- One of two uprights in the wall of a welded steel hoist tower. A shelf with gearboxes is clamped to the pair and slides down to tension its drive chains.
- Datum: top of the lower tower beam, z = 0. The upper beam's underside is at z = 395. Both beams are box tubes with 6 mm walls and 12 mm corner radii, 100 mm high and 50 mm deep from front to back; the upright's outer face lies flush with theirs.
- The shelf's 50 mm wide back bar lies on that outer face and runs on down over the lower beam's: in the top position it reaches from z = -100 to z = 340. Its three M12 bolts stand at z = 70, 155 and 240 in the top position, and must be able to go 20 mm down. Their heads are inside the tower, on 35 mm washers.
- Load on each upright: up to 9 kN upward while the chain pulls (weight deducted), acting 34 mm outside the face; with the chain slack, 0.9 kN of weight, 210 mm outside the face.
- Dry hall. 24 a year.

The shelf must slide and then stay put, so the upright is a flat bar with three slots. I cut it by laser from 12 mm S235, 50 x 395 mm, to be welded between the beams and painted with the tower.

The beams' corner radius is as large as the bar is thick. The square ends therefore touch the beams only along their inner edges, and at the outer face each gap is 12 mm. A fillet weld inside is not enough, so I have both gaps filled with weld from outside as well. Each takes about 31 mm² of weld, as much as an 8 mm fillet. The lower one is ground flush, because the back bar slides over it.

Each slot is 14 x 34 mm: clearance for M12 plus 20 mm of slide. The slots are centred 10 mm below the bolts' top positions, so all the travel is downward.

The slots lie along the load, so friction must hold it. Three M12 bolts at about 40 kN each, with friction of 0.15, hold 18 kN against 9 kN.

With the chain slack, the weight's 0.19 kN m, taken about the upright's foot to be safe, pulls at the top bolt with about 0.8 kN. That bends the bar by 74 N m. At the slot 36 x 12 mm of steel remains, which gives 86 MPa. With the chain pulling, 0.31 kN m tips the shelf the other way; the bottom bolt then bends the bar by about 65 N m.

The part in build123d (millimetres):

```python
"""Shelf upright. X runs up it from the top of the lower beam (the brief's z); the outer face is at z = 6 here."""

from build123d import *

def both(size):
    return (-size, size)


GIRT = (50, 100, 6)
CLEAR = {5: 5.5, 6: 6.6, 8: 9, 10: 11, 12: 14, 16: 18}
SUPPLY_GIRTS = (90, 520, 1680, 2175)
SHELF_UPRIGHT = (50, 12)
SHELF_BOLTS, SHELF_TAKE_UP = (1800, 1885, 1970), 20


def cut_plate(outline, t, holes=(), corner=0, slots=(), windows=(), sunk=()):
    """Plate about z = 0. Holes: x, y, d. Slots: x, y, length, width, angle. Windows: x, y, w, h. Sunk: x, y, screw."""
    with BuildPart() as part:
        with BuildSketch() as flat:
            Polygon(*outline, align=None)
            if corner:
                fillet(flat.vertices(), corner)
            for x, y, d in holes:
                with Locations((x, y)):
                    Circle(d / 2, mode=Mode.SUBTRACT)
            for x, y, length, width, angle in slots:
                with Locations((x, y)):
                    SlotOverall(length, width, rotation=angle, mode=Mode.SUBTRACT)
            for w, h in sorted({window[2:] for window in windows}):
                with Locations(*[window[:2] for window in windows if window[2:] == (w, h)]):
                    RectangleRounded(w, h, min(w, h, 120) / 6, mode=Mode.SUBTRACT)
        extrude(amount=t / 2, both=True, dir=(0, 0, 1))
        for x, y, screw in sunk:
            with Locations((x, y, t / 2)):
                CounterSinkHole(CLEAR[screw] / 2, 1.12 * screw, t, 90)  # ISO 10642
    return part.part


def corners(x0, x1, y0, y1):
    return [(x0, y0), (x1, y0), (x1, y1), (x0, y1)]


(width, t), low, high = SHELF_UPRIGHT, SUPPLY_GIRTS[2] + GIRT[1] / 2, SUPPLY_GIRTS[3] - GIRT[1] / 2
slots = [(z - SHELF_TAKE_UP / 2 - low, 0, CLEAR[12] + SHELF_TAKE_UP, CLEAR[12], 0) for z in SHELF_BOLTS]

# Square ends: weld fills the gaps over the beams' corner radii, and the lower one is ground flush
result = cut_plate(corners(0, high - low, *both(width / 2)), t, slots=slots)
```
